Four of these in each robot, 4,000 a year, hold the lower pivots of a folding lift linkage. Taking the middle of the block's seat as datum, the seat has two M8 threads 34 mm apart and a 6 mm dowel between them that stands 5 mm proud; a 16 mm pivot pin crosses the block 18 mm up, square to the line of the screws; and a side beam lies on top at 38 mm, with matching screw holes and a 6 mm dowel reaching 6 mm down. A link beside the block loads the pin with up to 1.9 kN, pushing or pulling, at 35 to 65° above the horizontal and about 15 mm from the block's middle.

The load sits beside the block and tries to tip it, so it should be clamped between its seat and the beam. Two 9 mm holes go right through, and the beam's own screws hold the whole stack.

C45 bar, sawn and milled, gives a stiff block without tooling. At 16 mm thick it keeps 3.5 mm of steel on each side of the screw holes, and the pin, loaded 15 mm off the middle, presses on the edge of its bore, 15 mm long between the chamfers, with about 1,900 / (16 × 15) + 6 × 1,900 × 15 / (16 × 15²) = 55 MPa, which C45 bears. A length of 50 mm leaves the same 3.5 mm beyond the holes.

The pin's bore passes 4.5 mm from each screw hole. The dowel holes are 6 mm deep below and 7 mm above, which leaves 4 and 5 mm to the bore. Dowels at both ends set the place of the pivot and the beam without adjustment. They stand on one line, though, and the block can turn about it by the screws' play, 0.5 mm at 17 mm or 1.7°, which would skew the pin in its link. Before the screws are tightened, the block's face beside the link must be set flush with the beam's edge by a straightedge.

CAD program (OpenSCAD, mm):

```openscad
// Pivot block.

$fn = 96;

pin_d = 16;
lead_in = 0.5;
block_t = 16;
dowel_d = 6;
long = 50;
high = 38;
centre = 18;
screws = 34;
screw_d = 9;  // M8 clearance
eps = 0.01;
sides = [-1, 1];

// A reamed or bored hole with lead-in chamfers.
module seat(d, z0, z1, mouths = [true, true], c = lead_in) {
    r = d / 2;
    low = mouths[0]
        ? [[0, z0 - eps], [r + c, z0 - eps], [r + c, z0], [r, z0 + c]]
        : [[0, z0], [r, z0]];
    high = mouths[1]
        ? [[r, z1 - c], [r + c, z1], [r + c, z1 + eps], [0, z1 + eps]]
        : [[r, z1], [0, z1]];
    rotate_extrude()
        polygon(concat(low, high));
}

module pivot_block() {
    difference() {
        translate([-block_t / 2, -long / 2, 0])
            cube([block_t, long, high]);

        // pin bore
        translate([0, 0, centre])
            rotate([90, 0, 90])
                seat(pin_d, -block_t / 2, block_t / 2);

        // screw holes
        for (j = sides)
            translate([0, j * screws / 2, -eps])
                cylinder(d = screw_d, h = high + 2 * eps);

        // dowel holes, bottom and top
        seat(dowel_d, 0, 6, mouths = [true, false]);
        seat(dowel_d, high - 7, high, mouths = [false, true]);
    }
}

pivot_block();
```
